After winding, the mouths of a servo motor's stator slots must be shut, so that no wire reaches the rotor turning 0.5 mm inside the bore. The mouth is 2.5 mm wide. Behind the tooth tips, 31 mm from the axis, the slot is lined with 0.25 mm film on both sides, which leaves 5.35 mm between the linings there; the sides spread by 10° each. The lining starts 0.25 mm behind the tips and stands 3 mm out of the 90 mm stack at each end. The wires carry 600 V at up to 155 °C and press on the closure. There are 18 slots in a motor, and 10,000 motors a year.

A flat strip would shut the mouth but leave a gap at each edge, where a wire could reach the bare tooth past the end of the lining. I make the wedge a channel. Its base rests on both tooth tips and reaches about 1.4 mm a side beyond the mouth, and its legs run 4.5 mm into the slot, inside the lining. They lap the lining by 4.25 mm.

The legs spread with the slot's sides, so the wedge can't tip and is slid in from the end. For that push it has to be stiffer than the lining, so it is 0.5 mm thick. The outer corners have a 1 mm radius.

The section is constant, so formed PPSU strip is simply cut to 96 mm, flush with the lining at both ends. PPSU is good for 180 °C.

CAD program (FreeCAD, mm):

```python
"""Slot wedge."""

from math import cos, radians, tan
import FreeCAD as App
import Part
from FreeCAD import Vector

SHEET, SHEETS = 0.5, 180
STACK_L = SHEETS * SHEET
SLOTS = 18
SLOT_ANGLE = 360 / SLOTS
LAMINATE = 0.25
MOTOR = dict(tooth=5, tip=31, wedge=0.5, lap=4.5, length=STACK_L, cuff=3)


def slope(degrees):
    return tan(radians(degrees))


def slot_half_width(stator, x, inset=0):
    """Between parallel-sided teeth, at x from the axis."""
    half = SLOT_ANGLE / 2
    return x * slope(half) - (stator["tooth"] / 2 + inset) / cos(radians(half))


def wedge_room(stator, inset, end, radius, length):
    """The slot inside its liner from the tooth tips to end, less a lining."""
    start, lined = stator["tip"] + inset, LAMINATE + inset
    y_start = slot_half_width(stator, start, lined)
    y_end = slot_half_width(stator, end, lined)
    corners = [Vector(start, -y_start, 0), Vector(end, -y_end, 0),
               Vector(end, y_end, 0), Vector(start, y_start, 0)]
    room = Part.Face(Part.makePolygon(corners + corners[:1])).extrude(Vector(0, 0, length))
    # the two long edges at the tooth tips
    edges = [e for e in room.Edges
             if abs(e.CenterOfMass.z - length / 2) < 1e-4 and abs(e.CenterOfMass.x - start) < 1e-4]
    return room.makeFillet(radius, edges)


stator = MOTOR

t, end = stator["wedge"], stator["tip"] + stator["lap"]
length = stator["length"] + 2 * stator["cuff"]
channel = wedge_room(stator, 0, end, 2 * t, length).cut(wedge_room(stator, t, end + 1, t, length))

result = channel.removeSplitter()
Part.show(result)
```
